We need the piece that carries the right rear wheel of a pool cleaner. Measure from the middle of the front axle: x to the right, y forward, z up.

The ABS chassis offers a flat ear at x = 94.5 mm, from y = -54.5 to -85.5 and z = ±28. The ear is hollow and open to the right, so only its edges can be welded to: above and below they are 2.5 mm wide. From it a round spigot of 28.6 mm stands out to x = 107.4 at y = -71.2. A turning shaft comes out of the spigot and must stay free.

The wheel turns about y = -142.4. Its bearing has an eight-sided bore, 13 mm across flats, from x = 79.7 to 57.7. A sleeve of 8.3 mm goes into the axle's end at x = 59.4. The wheel's open gear, 155 mm across, faces outward at x = 75 and must be covered; its hub reaches x = 83.5. The wheel's own tire reaches from x = 76.2 to 51.2. The front tire begins at x = 116.5.

Worst load: 100 N at the wheel, up or down. Chlorinated water. 60,000 a year.

The wheel hangs 71 mm behind the spigot, so 100 N makes 7.1 N m at the ear. A hollow beam with 2.5 mm walls carries it, across a domed disc 156 mm wide that, with the ear, covers the gear. Both are one ABS moulding with the stub axle, so no joint lies between wheel and ear.

Above the ear the cleaner's cover comes down. A disc that simply ended at y = -93 above the ear and at y = -86 below it would leave gaps about 10 mm wide open to the teeth, and a finger could get in. So above z = 29 a step 2 mm thick leads the disc inward at y = -92, and a lip 2 mm thick, at x = 77.3 to 79.3, carries it on to its full radius of 78 mm. The lip clears the gear by 2 mm and passes inside the cover. Below z = -29 nothing is in the way, and the disc itself runs on to its full radius. Only behind the heel under the ear does a hole stay, 6.4 mm wide and 10.5 mm high, through which the mould's core forms the heel. The heel hides it, and it is too narrow for a finger.

The outer face lies in the cavity, and the core forms six ribs round the axle's root. The axle is an octagon with draft. Four straight lands 3 mm wide carry the bearing, and four lugs stop it.

A socket slips over the spigot and sets the position. Two ridges 0.4 mm high, 53.5 mm apart, melt in an ultrasonic weld to the ear. Even if the socket carried nothing, the load would act 75.4 mm behind the welds' middle. Each weld would see 7.54 / 0.0535 = 141 N of shear along its 22 mm and 50 N across it, together 150 N, and 100 × 30.8 / 53.5 = 58 N of pull because the tire's middle stands 30.8 mm inboard of the ear's face. ABS welds well to the ABS chassis. The beam ends 9 mm short of the front tire.

The model, in CadQuery:

```python
"""Right arm. A hollow beam across the outside of a domed disc, with a stub axle at one end and a socket for the chassis's spigot at the other; two ridges weld it to the ear."""

import math
import cadquery as cq

WALL = 2.5
DRAFT = 0.6
PLAY = 0.3
PRESS = 0.03
LEAD_IN = 0.5
DIRECTOR = 0.4  # height of the ridges that the ultrasonic welds melt; arms and sleeves stand on them as moulded, and sink by this much
REAR_TIRE_X = 75.8 + DIRECTOR
HUB_END = -7.3
WHEEL_BEARING_FROM = -3.5
AXLE_AF, AXLE_BORE, AXLE_END, AXLE_LUG_R, AXLE_LAND_W = 13, 8.4, 16.8, 9.8, 3
WHEEL_MODULE = 1
PINION_TEETH = 9
RING_TEETH = 151
PINION_SHIFT = 0.4
RING_SHIFT = 0.6
DRIVE_Y = WHEEL_MODULE * ((RING_TEETH - PINION_TEETH) / 2 + RING_SHIFT - PINION_SHIFT)
WHEELBASE = 2 * DRIVE_Y
RIM_X = 107.4
CORNER_Y = -54.5
EAR_Z = 28
EAR_OUT_X = 94.5
EAR_BACK_Y = -85.5
SPIGOT_R = 14.3
ARM_DISC_R, ARM_DISC_X, ARM_DOME, ARM_EDGE_R = 78, 80, 12.4, 1.5
ARM_ROOT_Y, ARM_NOTCH_Y, ARM_TIP_Y, ARM_ROOT_Z, ARM_TIP_Z = EAR_BACK_Y - 0.5, -92.5, -188, 38, 20
ARM_RIBS = (0, 45, 135, 180, 225, 315)
ARM_LIP_X, ARM_LIP_T = 77.3, 2  # between the gear and the cleaner's cover
ARM_FACE_X, ARM_WELD_Y = EAR_OUT_X + DIRECTOR, (-78, -56)
SIDES = (1, -1)


def lean(depth, draft=DRAFT):
    return depth * math.tan(math.radians(draft))


def outline(*points):
    """A sketch through (x, y); (x, y, r) is a corner rounded to r."""
    sketch = cq.Sketch().polygon([p[:2] for p in points + points[:1]])
    for x, y, r in (p for p in points if len(p) == 3):
        sketch = sketch.vertices(cq.selectors.NearestToPointSelector((x, y, 0))).fillet(r).reset()
    return sketch


def rect(x0, x1, y0, y1):
    return outline((x0, y0), (x1, y0), (x1, y1), (x0, y1))


def prism(sketch, start, end, draft=DRAFT):
    """The sketch of (y, z), drawn from start to end in x; its walls lean in by the draft on the way."""
    return cq.Workplane("YZ", origin=(start, 0, 0)).placeSketch(sketch).extrude(end - start, taper=draft)


def flare(y0, y1, width, start, end):
    """A block from y0 to y1, astride z = 0; its walls lean out by the draft on the way from start to end."""
    growth = 2 * lean(end - start)
    plane = cq.Plane((end, (y0 + y1) / 2, 0), (0, 1, 0), (-1, 0, 0))
    return cq.Workplane(plane).rect(y1 - y0 + growth, width + growth).extrude(end - start, taper=DRAFT)


def cone(r, y, start, end, draft=DRAFT):
    """A round plug along x, of radius r at start."""
    return cq.Solid.makeCone(r, r - lean(end - start, draft), end - start, cq.Vector(start, y, 0), cq.Vector(1, 0, 0))


def block(x0, x1, y0, y1, z0, z1):
    return cq.Workplane("XY").box(x1 - x0, y1 - y0, z1 - z0, centered=False).translate((x0, y0, z0))


def director(u, v, way):
    """The section of a weld's ridge on a face at v, pointing one way (1 or -1); it is rooted in its piece."""
    return (u - DIRECTOR - 0.2, v - 0.1 * way), (u - 0.1, v + DIRECTOR * way), (u + 0.1, v + DIRECTOR * way), (u + DIRECTOR + 0.2, v - 0.1 * way)


def stub_axle(root):
    """An eight-sided axle in a wheel's own frame, with four straight lands that carry the bearing's inner race and four lugs that it stops on."""
    base = cq.Workplane("XY", origin=(0, 0, root))
    across, length = AXLE_AF - 0.1 + 2 * lean(WHEEL_BEARING_FROM - root), AXLE_END - root
    axle = base.polygon(8, across / math.cos(math.pi / 8)).extrude(length, taper=DRAFT).rotate((0, 0, 0), (0, 0, 1), 22.5)
    nose = (
        cq.Workplane("XZ")
        .polyline([(0, root), (10, root), (10, AXLE_END - 4), (AXLE_AF / 2 - 0.55, AXLE_END), (0, AXLE_END)])
        .close()
        .revolve(360, (0, 0), (0, 1))
    )
    lands = base.rect(AXLE_AF - 0.04, AXLE_LAND_W).extrude(length)
    lugs = base.rect(2 * AXLE_LUG_R, 2).extrude(WHEEL_BEARING_FROM - root, taper=DRAFT)
    for angle in (0, 90):
        axle = axle.union(lands.rotate((0, 0, 0), (0, 0, 1), angle))
    axle = axle.intersect(nose)
    for angle in (45, 135):
        axle = axle.union(lugs.rotate((0, 0, 0), (0, 0, 1), angle))
    return axle


def arm_dome(wall=0.0, base=None):
    rim, crown = ARM_DISC_X + 1.8 - wall, ARM_DISC_X + ARM_DOME - wall
    base = base or ARM_DISC_X - wall
    return (
        cq.Workplane("XZ")
        .moveTo(base, 0)
        .lineTo(base, ARM_DISC_R)
        .lineTo(rim, ARM_DISC_R)
        .threePointArc((crown - (crown - rim) / 4, ARM_DISC_R / 2), (crown, 0))
        .close()
        .revolve(360, (0, 0), (1, 0))
        .translate((0, -WHEELBASE, 0))
    )


def arm_lip():
    """Above the ear the disc steps inward, and runs on to its full radius inside the cleaner's cover."""
    near, far, top, front = ARM_LIP_X, ARM_LIP_X + ARM_LIP_T, ARM_DISC_X + ARM_DOME, ARM_NOTCH_Y + 0.6
    end = front - lean(top - near)  # both faces of the step lean with the draft
    section = [(near, front - ARM_LIP_T), (near, CORNER_Y), (far, CORNER_Y), (far, front), (top, end), (top, end - ARM_LIP_T)]
    step = cq.Workplane("XY", origin=(0, 0, EAR_Z + 1)).polyline(section).close().extrude(ARM_DISC_R - EAR_Z - 1)
    return arm_dome(1, near).intersect(step)


def arm_beam(wall=0.0):
    """The tapered beam and the plate on the ear, or with a wall the rooms in them."""
    w, root = wall, ARM_ROOT_Y
    face = outline((70, -40), (RIM_X - w, -40), (RIM_X - w, root + 4.5), (99.2 - w, ARM_TIP_Y + 14, 60), (96 - w, ARM_TIP_Y - 3), (70, ARM_TIP_Y - 3))
    side = cq.Workplane("XY", origin=(0, 0, -60)).placeSketch(face).extrude(120)

    # the whole taper, less the notch above the ear
    slope = (ARM_ROOT_Z - 0.5 - ARM_TIP_Z) / (ARM_NOTCH_Y - ARM_TIP_Y - 3 - 2 * w)
    top = ARM_ROOT_Z - 0.5 - w + slope * (root - ARM_NOTCH_Y)
    taper = outline((root - w, w - ARM_ROOT_Z - 0.5), (root - w, top), (ARM_TIP_Y + 3 + w, ARM_TIP_Z - w, 10 - w),
                    (ARM_TIP_Y - 0.5 + w, 0, 60), (ARM_TIP_Y + 3 + w, w - ARM_TIP_Z, 10 - w))
    below = rect(-220, -60, -60, EAR_Z - w)
    behind = outline((-250, EAR_Z - 95 - w), (ARM_NOTCH_Y + 5.5 - w, EAR_Z - 95 - w), (ARM_NOTCH_Y - 4.5 - w, EAR_Z + 95 - w), (-250, EAR_Z + 95 - w))
    start, end = ARM_DISC_X - w, RIM_X + 1
    beam = prism(taper, start, end).intersect(prism(below, start, end).union(prism(behind, start, end)))

    plate = rect(root - 1 + 1.2 * w, CORNER_Y - PLAY - w, w - EAR_Z, EAR_Z - w)
    solids = [beam, prism(plate, ARM_FACE_X - w, end)]
    if not wall:
        heel = outline((root - 1, -ARM_ROOT_Z - 0.3), (root + 4.5, -ARM_ROOT_Z - 1), (root + 6, 1 - EAR_Z), (root - 1, 1 - EAR_Z))
        solids.append(prism(heel, EAR_OUT_X - 2, end).cut(block(70, ARM_FACE_X, root, 0, -EAR_Z - PLAY, 0)))
    return [solid.intersect(side) for solid in solids]


def arm_heel_pocket():
    root, low, top = ARM_ROOT_Y, 1.8 - ARM_ROOT_Z, -EAR_Z - 1.3
    return prism(outline((root, low), (root + 2.7, low - 0.4), (root + 3.8, top), (root, top)), EAR_OUT_X - 2, RIM_X - WALL - 0.4)


place = cq.Plane((REAR_TIRE_X, -WHEELBASE, 0), (0, 1, 0), (-1, 0, 0)).location
back, notch = ARM_ROOT_Y - 0.2, ARM_NOTCH_Y - 0.2
root, rib_x = REAR_TIRE_X - 100.2, REAR_TIRE_X - HUB_END + 0.6

beam, plate, heel_block = arm_beam()
arm = beam.union(plate).union(heel_block)
arm = (
    arm.faces()
    .filter(lambda face: face.normalAt().x > 0.9)
    .edges("not |Z")
    .filter(lambda edge: edge.Center().y < notch - 1)
    .fillet(ARM_EDGE_R)
)

under, heel = -EAR_Z - 1, -ARM_ROOT_Z - 1.5  # the disc runs on under the ear, but for a hole through which the core forms the heel
ear_room = outline((back, heel), (ARM_ROOT_Y + 5, heel), (ARM_ROOT_Y + 6.4, under), (0, under), (0, 90), (notch, 90), (notch, EAR_Z - PLAY), (back, EAR_Z - PLAY))
arm = arm.union(arm_dome().cut(arm_dome(WALL)).cut(prism(ear_room, 70, RIM_X, 0)))
arm = arm.cut(arm_dome(WALL).intersect(block(70, RIM_X, ARM_TIP_Y - 5, ARM_NOTCH_Y - 0.5, -50, 50)))
for room in arm_beam(WALL):
    arm = arm.cut(room)
arm = arm.cut(arm_heel_pocket())
arm = arm.union(arm_lip())

inside = arm_beam(WALL / 2)[0]
for angle in ARM_RIBS:
    rib = flare(5.5, 70, 1.4, rib_x, RIM_X).rotate((0, 0, 0), (1, 0, 0), angle).translate((0, -WHEELBASE, 0))
    arm = arm.union(rib.intersect(inside))
arm = arm.union(stub_axle(root).val().moved(place))
arm = arm.cut(cone(AXLE_BORE / 2, -WHEELBASE, REAR_TIRE_X - AXLE_END, REAR_TIRE_X - root - 2))

# the socket for the spigot, with a chamfer at its mouth
boss = flare(ARM_ROOT_Y - 1, CORNER_Y - 1, 60, ARM_FACE_X, RIM_X - 1)
arm = arm.union(boss.intersect(cq.Workplane(obj=cone(SPIGOT_R + 2.1, -DRIVE_Y, ARM_FACE_X, RIM_X - 1, -DRAFT))))
arm = arm.cut(cone(SPIGOT_R + PRESS, -DRIVE_Y, EAR_OUT_X, RIM_X + 1))
arm = arm.cut(cone(SPIGOT_R + LEAD_IN, -DRIVE_Y, ARM_FACE_X, ARM_FACE_X + 3 * LEAD_IN, 45))

for side in SIDES:
    ridge = [(x, z) for z, x in director(side * (EAR_Z - WALL / 2), ARM_FACE_X, -1)]
    arm = arm.union(cq.Workplane("XZ", origin=(0, ARM_WELD_Y[1], 0)).polyline(ridge).close().extrude(ARM_WELD_Y[1] - ARM_WELD_Y[0]))

result = arm
```
